A flat link in a robot finger makes the fingertip curl as the knuckle turns. It joins two parallel pins 41.0 mm apart: one fixed beside the knuckle, 2.03 mm thick, and one in the fingertip, 1.95 mm. Pressing the fingertip on an object squeezes the link with up to 95 N. It moves in a slit 1.6 mm wide in the finger's shell. On the side toward the finger's back, the slit's floor comes within 1.9 mm of the line between the pins, about 31 mm from the knuckle's pin; round the pins themselves there is more room. The finger works dry and indoors, without lubricant, and 500 links are needed a year.

The load is a push, so buckling sets the section. In 1 mm stainless sheet with a waist of 2.8 mm, the link buckles sideways at π² × 193,000 × 0.233/41² = 264 N, nearly three times the load. The sheet leaves 0.3 mm on each side in the slit.

Round the pins the eyes are 4.5 mm wide, which leaves 1.2 mm of metal beside the 2.1 mm holes. That width can't run through: half of it is 2.25 mm, and the slit's floor is only 1.9 mm away. So the eyes taper into the waist within 6 mm.

The outline is cut by laser from 304 sheet. The holes are drilled, since a pin should turn on a cleaner wall than the beam leaves, and tumbling takes off the edges.

CAD program (CadQuery, mm):

```python
"""Finger link."""

import math
import cadquery as cq

PHALANX = 40
FINGER_LINK = 5.5
LINK_LEAN = 35
LINK_THICK = 1
LINK_WIDTH = 4.5
LINK_WAIST = 2.8
LINK_PIN = 2


def polar(radius, angle, about=(0, 0)):
    return about[0] + radius * math.cos(math.radians(angle)), about[1] + radius * math.sin(math.radians(angle))


LINK_BASE = polar(FINGER_LINK, 90 + LINK_LEAN)  # the fixed pin, from the knuckle's axis
LINK_TIP = polar(FINGER_LINK, -90 - LINK_LEAN)  # on the fingertip
LINK_LENGTH = math.hypot(PHALANX, LINK_BASE[1] - LINK_TIP[1])

# each eye tapers along its tangents towards a smaller circle 6 along the link, until it meets the waist
eye = LINK_WIDTH / 2
waist = LINK_WAIST / 2
out = math.degrees(math.acos((eye - (waist - 0.2)) / 6))
neck = (eye - waist * math.sin(math.radians(out))) / math.cos(math.radians(out))
far = (LINK_LENGTH, 0)

link = (
    cq.Workplane("XY")
    .moveTo(*polar(eye, out))
    .lineTo(neck, waist)
    .lineTo(LINK_LENGTH - neck, waist)
    .lineTo(*polar(eye, 180 - out, far))
    .threePointArc((LINK_LENGTH + eye, 0), polar(eye, out - 180, far))
    .lineTo(LINK_LENGTH - neck, -waist)
    .lineTo(neck, -waist)
    .lineTo(*polar(eye, -out))
    .threePointArc((-eye, 0), polar(eye, out))
    .close()
    .extrude(-LINK_THICK)
    .faces(">Z")
    .workplane(origin=(0, 0, 0))
    .pushPoints([(0, 0), far])
    .hole(LINK_PIN + 0.1)
)

result = link
```
